- Closes the body and hollow arms of a toy quadcopter from above and carries its canopy. Datum: floor, midway between four rotor axes at (±63, ±61.5), nose to +y; mm.
- Lower half: meets at z = 34. Along each arm it has a 3.5 recess, 0.8 deep, at 38. Screws of 1.7 come up at 38 and 64, reaching z = 39.2 and 38.4.
- Pods: a tongue in each arm end has two upright walls, tops at z = 37.3, centred 4.7 either side of the arm's line at 56 and 3.3 at 74. It rests from below at 58.3. A motor cover reaches in to 68.6.
- Lamps: backs at z = 33.55, 50 along each arm, to be kept from rising.
- Circuit board below: plugs up to z = 43.6 and an aerial wire up to 47.2, all between y = -29 and 8.
- Switch knob: 2 square, 2 travel, through the tail at z = 35.65.
- Canopy: sits at z = 44 on 3.5 posts at (±14.5, 29) and (±17.3, -33). A 1.7 screw comes up into each post from under the deck.
- Load: 5 N upward on one pod, 88 along its arm.
- Yearly need: 50,000.

The hardest-worked spot is where a landing levers the tongue upward. With the tongue resting at 58.3 mm, a pad at 68 mm takes 5 x 29.7 / 9.7 = 15 N. I put pads over both tongue walls there and at 57.2 mm, and a screw boss between them at 64 mm to close the arm.

The piece is moulded in PP with 1 mm walls, parted at the seam. The arms have ridged roofs with two Y-shaped slots each. At 38 mm a 3.35 mm spigot drops into the lower half's recess and locates the two.

The deck is open from y = -29.5 to 25.5 mm, above the board's plugs. Raised cups, 3.8 mm inside and 1 mm deep, locate the canopy's posts. Thin posts stop 0.15 mm above the lamps. The knob's notch is open at the seam, so the mould needs no slide.

CAD program (build123d, mm):

```python
"""Upper frame."""

import functools
import math
from build123d import *

AXIS_X, AXIS_Y = 63, 61.5
REACH = math.hypot(AXIS_X, AXIS_Y)
STATIONS = {"front left": (-1, 1, "B", -12), "front right": (1, 1, "A", 89), "rear right": (1, -1, "B", 33), "rear left": (-1, -1, "A", 30)}
KEEL = 29
CHINE = 31.5
SEAM = 34
EAVE = 38
DECK = 44
WALL = 1.0
DRAFT, PLAY, LEAD_IN = 0.75, 0.15, 0.3
OVERRUN = 2  # a skin runs this far past its parting before it is trimmed
SCREW_D = 1.7
PILOT_D = 1.35
CLEAR_D = 1.9
BOSS_D = 3.5
SPIGOT_L = 0.8
WAIST = [(20.3, -45), (23.2, -36), (24.4, -25), (23.6, -13), (22.4, -4), (22.3, 4), (23.2, 14), (23.2, 22), (21.9, 29), (18.8, 34.5), (10.4, 41), (0, 45.5)]
TAIL_Y, TAIL_CORNER_R, RING_LEAN = WAIST[0][1], 3, 0.35
DECK_LEDGE, DECK_OPENING = 2.6, (-29.5, 25.5)
ARM_ROWS = [(20, 9.2, 43.6, 9), (32, 8.5, 43.1, 8.3), (44, 7.8, 42.6, 0), (73, 6.1, 41.4, 0)]
ARM_LEAN, KEEL_SHARE = 0.15, 0.58  # the keel's share of the arm's width
UPPER_ARM_END = 71.2
Y_SLOTS, Y_SLOT_W, Y_SLOT_L = (45, 54), 1.0, 3.9
ROOT_SCREW = 38
TIP_SCREW = 64
LAMP_AT = 50
TONGUE_PADS = (57.2, 68)
PILOT_ENDS = (41.4, 40.2)
LEAD_SIDE = 3
CANOPY_POSTS = [(14.5, 29), (-14.5, 29), (17.3, -33), (-17.3, -33)]  # at the corners, so that the canopy braces the body against twist
POD_R, POD_END_R, POD_SPAN, POD_FLANK_R = 13, 7, 13.5, 25
TONGUE_TOP = 37.3
COVER_INSET = 1.1
LED_FLANGE_H = 1
LENS_SEAT = 31.5
LENS_WALL = 1.05
LAMP_Z, LAMP_POST_D, LAMP_POST_ROOT = LENS_SEAT + LENS_WALL + LED_FLANGE_H, 1.4, 41.5
BOARD_Z = 38
SWITCH = (8.6, 4.4, 4.7)
KNOB = 2
SWITCH_TRAVEL = 2
KNOB_Z = BOARD_Z - SWITCH[2] / 2


def slope(degrees):
    return math.tan(math.radians(degrees))


def polar(radius, degrees, centre=(0, 0)):
    return (centre[0] + radius * math.cos(math.radians(degrees)), centre[1] + radius * math.sin(math.radians(degrees)))


def inset(points, depth):
    """The corners of an anticlockwise outline, moved inward by depth."""
    corners, moved = [Vector(*p) for p in points], []
    for before, corner, after in zip(corners[-1:] + corners[:-1], corners, corners[1:] + corners[:1]):
        a, b = (Vector(-way.Y, way.X).normalized() for way in (corner - before, after - corner))
        shifted = corner + (a + b) * (depth / (1 + a.dot(b)))
        moved.append((shifted.X, shifted.Y))
    return moved


def both_sides(half):
    """An anticlockwise outline from its right half."""
    return [*half, *((-x, y) for x, y in reversed(half) if x)]


def polygon(points, plane=Plane.XY):
    return Face(Wire.make_polygon([plane.from_local_coords(p) for p in points]))


def level(z):
    return Plane.XY.offset(z)


def turned(profile):
    """A solid of revolution about z, from corners (radius, z)."""
    return Solid.revolve(polygon(profile, Plane.XZ), 360, Axis.Z)


def post(d, root, tip):
    """A boss or core pin that is d across at its tip, with draft toward its root."""
    return turned([(0, root), (d / 2 + abs(tip - root) * slope(DRAFT), root), (d / 2, tip), (0, tip)])


def bore(d, mouth, end):
    """A straight hole with a lead-in at its mouth."""
    way = math.copysign(LEAD_IN, end - mouth)
    return turned([(0, mouth), (d / 2 + LEAD_IN * 0.7, mouth), (d / 2, mouth + way), (d / 2, end), (0, end)])


def pilot(mouth, end):
    """The cored hole for a self-tapping screw, with a lead-in."""
    way, taper = math.copysign(LEAD_IN, end - mouth), abs(end - mouth) * slope(DRAFT) / 2
    return turned([(0, mouth), (SCREW_D / 2 + 0.05, mouth), (PILOT_D / 2 + taper, mouth + way), (PILOT_D / 2 - taper, end), (0, end)])


def pad(width, length, root, tip, x=0, y=0):
    """A rib or pocket that is width by length at its tip, with draft toward its root."""
    corners = [(x + i * width / 2, y + j * length / 2) for i, j in ((-1, -1), (1, -1), (1, 1), (-1, 1))]
    ends = polygon(inset(corners, -abs(tip - root) * slope(DRAFT)), level(root)), polygon(corners, level(tip))
    return Solid.make_loft([end.outer_wire() for end in ends], ruled=True)


def arm_place(side, end):
    """From the middle of the craft, +x along that arm."""
    return Rot(0, 0, math.degrees(math.atan2(end * AXIS_Y, side * AXIS_X)))


ARMS = [arm_place(side, end) for side, end, *_ in STATIONS.values()]
PODS = [arm * Pos(REACH, 0) for arm in ARMS]


def on_arms(along, z=0):
    return [arm * Pos(along, 0, z) for arm in ARMS]


def egg(z, radius, end_radius, flank_radius):
    """Two circles, POD_SPAN apart, joined by tangent arcs."""
    x = ((flank_radius - end_radius) ** 2 - (flank_radius - radius) ** 2 - POD_SPAN**2) / (2 * POD_SPAN)
    y = math.sqrt((flank_radius - radius) ** 2 - x * x)
    start, stop = math.degrees(math.atan2(y, -x)), math.degrees(math.atan2(y, -POD_SPAN - x))
    a, b, c = (polar(flank_radius, angle, (x, -y)) for angle in (start, (start + stop) / 2, stop))
    spots = [(a[0], -a[1]), (radius, 0), a, b, c, (-POD_SPAN - end_radius, 0), (c[0], -c[1]), (b[0], -b[1]), (a[0], -a[1])]
    return Face(Wire([Edge.make_three_point_arc(*((*p, z) for p in spots[k:k + 3])) for k in (0, 2, 4, 6)]))


def pod_outline(z, depth=0):
    return egg(z, POD_R - depth, POD_END_R - depth, POD_FLANK_R - depth)


def waist(z, tuck, depth, ends=1):
    """The body's outline, drawn in by tuck (at nose and tail by that share of it), at depth under the skin."""
    half_width = max(x for x, _ in WAIST)
    drawn_in = [(x * (1 - tuck / half_width), y * (1 + ends * tuck / TAIL_Y)) for x, y in WAIST]
    side = inset(both_sides(drawn_in), depth)[:len(WAIST)]
    with BuildSketch() as outline:
        with BuildLine():
            Spline(side)
            Spline([(-x, y) for x, y in side])
            Line(side[0], (-side[0][0], side[0][1]))
        make_face()
        fillet(outline.vertices().group_by(Axis.Y)[0], TAIL_CORNER_R - depth)
    return Pos(0, 0, z) * outline.face()


def arm_skin(side, end, depth, upper):
    """The roof or the trough of one arm, at depth under the skin."""
    sections = []
    for along, half, ridge, flare in ARM_ROWS:
        left, right = (half + flare * (end > 0 and side == way) for way in (1, -1))
        if upper:
            corners = [(-right - ARM_LEAN / 2, SEAM - OVERRUN), (left + ARM_LEAN / 2, SEAM - OVERRUN), (left - ARM_LEAN, EAVE), (0, ridge), (ARM_LEAN - right, EAVE)]
        else:
            corners = [(-half * KEEL_SHARE, KEEL), (half * KEEL_SHARE, KEEL), (left - ARM_LEAN / 2, CHINE), (left + ARM_LEAN / 2, SEAM + OVERRUN),
                       (-right - ARM_LEAN / 2, SEAM + OVERRUN), (ARM_LEAN / 2 - right, CHINE)]
        sections.append(polygon(inset(corners, depth), Plane.YZ.offset(along - depth / 3)).outer_wire())
    return arm_place(side, end) * Solid.make_loft(sections, ruled=True)


@functools.cache
def upper_skin(depth):
    with BuildPart() as skin:
        loft([waist(SEAM - OVERRUN, 0, depth), waist(DECK - depth, RING_LEAN, depth)], ruled=True)
        add([arm_skin(side, end, depth, True) for side, end, *_ in STATIONS.values()])
    return skin.part


def arm_end(depth, end, way):
    """What is cut off an arm's end to take the pod; it widens away from the seam."""
    reach = DECK - SEAM
    with BuildPart() as cut:
        loft([pod_outline(SEAM - way * reach, depth - PLAY + reach * slope(DRAFT)), pod_outline(SEAM + way * reach, depth - PLAY - reach * slope(DRAFT))], ruled=True)
        add(pad(2 * (REACH - end), 3 * POD_R, SEAM + way * reach, SEAM - way))
    return cut.part


def switch_notch():
    """The knob's way through the tail, open toward the seam"""
    return pad(KNOB + SWITCH_TRAVEL + 1, 4 * WALL, SEAM - 1, KNOB_Z + KNOB / 2 + 0.4, y=TAIL_Y)


with BuildPart() as frame:
    add(upper_skin(0))
    split(bisect_by=level(SEAM), keep=Keep.TOP)
    # hollow, but for the screw bosses under the arms' ridges and the pads that bear on the walls of the pods' tongues
    with Locations(*on_arms(ROOT_SCREW), *on_arms(TIP_SCREW)):
        bosses = add(post(BOSS_D, DECK, SEAM), mode=Mode.PRIVATE)
    pads = [place * pad(WALL, 2 * LEAD_SIDE, DECK, TONGUE_TOP, y=way * 2 * LEAD_SIDE) for along in TONGUE_PADS for place in on_arms(along) for way in (-1, 1)]
    add(upper_skin(WALL) - bosses - pads, mode=Mode.SUBTRACT)
    with Locations(*on_arms(LAMP_AT)):  # posts that hold the lamps down
        add(post(LAMP_POST_D, LAMP_POST_ROOT, LAMP_Z + PLAY))
    with Locations(*PODS):
        add(arm_end(COVER_INSET, UPPER_ARM_END, 1), mode=Mode.SUBTRACT)
    # two Y-shaped slots in each arm's roof
    with BuildSketch(level(EAVE)):
        with Locations(*(place for along in Y_SLOTS for place in on_arms(along))):
            for angle in (0, 135, 225):
                with Locations(Rot(0, 0, angle) * Pos(Y_SLOT_L / 2, 0)):
                    Rectangle(Y_SLOT_L, Y_SLOT_W)
    extrude(amount=DECK - EAVE, mode=Mode.SUBTRACT)
    # the deck is open over the board
    with BuildSketch(level(DECK)):
        add(waist(0, DECK_LEDGE, WALL))
        with Locations((0, sum(DECK_OPENING) / 2)):
            Rectangle(2 * AXIS_X, DECK_OPENING[1] - DECK_OPENING[0], mode=Mode.INTERSECT)
    extrude(amount=-WALL, mode=Mode.SUBTRACT)
    add(switch_notch(), mode=Mode.SUBTRACT)
    # spigots at the roots, pilot holes, and cups for the canopy's posts
    with Locations(*on_arms(ROOT_SCREW)):
        add(post(BOSS_D - PLAY, SEAM, SEAM - SPIGOT_L))
    for along, mouth, end in zip((ROOT_SCREW, TIP_SCREW), (SEAM - SPIGOT_L, SEAM), PILOT_ENDS):
        with Locations(*on_arms(along)):
            add(pilot(mouth, end), mode=Mode.SUBTRACT)
    with Locations(*CANOPY_POSTS):
        add(post(BOSS_D + 2 * (PLAY + WALL), DECK, DECK + 1))
        add(bore(BOSS_D + 2 * PLAY, DECK + 1, DECK), mode=Mode.SUBTRACT)
        add(bore(CLEAR_D, DECK - WALL, DECK), mode=Mode.SUBTRACT)

result = frame.part
```
